On top of a drone's antenna mast, a 14 mm tube with a 12 mm bore, this part carries a satellite antenna 27 mm across that weighs 22 g. The antenna screws onto a bulkhead jack with a 1/4-36 stud, 11 mm long, which also has to take a 2.5 mm nut and leave about 6 mm for the antenna. The jack's hexagon is 8 mm across flats, and its body reaches 10 mm below the hexagon's upper face; from there a thin lead runs down the mast. Jack and lead go in from below. The head stands in full sun and spray, and gets knocked in vans. We need 400 a year.

Sun and spray point to ASA, which keeps its strength outdoors. Every surface is round about one axis, so at 400 a year it is turned from bar and needs no mould.

The mast enters a 14.2 mm socket, 18 mm deep, and is glued there. Above it an 11 mm room runs up to the roof. The jack's hexagon is 9.2 mm over its corners, so it passes both. The room is 19.5 mm deep, and below the jack's body 9.5 mm remain for the lead.

The roof is 2.5 mm thick with a 6.5 mm hole. With the nut on top, 6 mm of the 11 mm stud is left for the antenna.

Outside, the base is 40 mm across for 26 mm of its height, then a cone narrows over 14 mm to 28 mm, just wider than the antenna, so water runs off. The lower edge is bevelled by 2 mm.

The model, in FreeCAD:

```python
"""Antenna base."""

import FreeCAD as App
import Part
from FreeCAD import Vector

TUBE_PLAY = 0.2  # play of a drawn tube in its seat
MAST_D = 14
ANTENNA_BASE_D = 40
ANTENNA_BASE_H = 26
ANTENNA_CONE = 14
ANTENNA_SOCKET = 18
ANTENNA_D = 27
JACK_ROOM = 11
JACK_ROOF = 2.5
SMA_HOLE = 6.5


def turned(points):
    """A solid of revolution about z through the points (radius, z)."""
    profile = Part.makePolygon([Vector(x, 0, z) for x, z in points + points[:1]])
    return Part.Face(profile).revolve(Vector(0, 0, 0), Vector(0, 0, 1), 360)


r, top, socket = ANTENNA_BASE_D / 2, ANTENNA_BASE_H + ANTENNA_CONE, (MAST_D + TUBE_PLAY) / 2

result = turned([(socket + 0.5, 0), (r - 2, 0), (r, 2), (r, ANTENNA_BASE_H), (ANTENNA_D / 2 + 0.5, top), (SMA_HOLE / 2, top), (SMA_HOLE / 2, top - JACK_ROOF), (JACK_ROOM / 2, top - JACK_ROOF),
               (JACK_ROOM / 2, ANTENNA_SOCKET), (socket, ANTENNA_SOCKET), (socket, 0.5)])
Part.show(result)
```
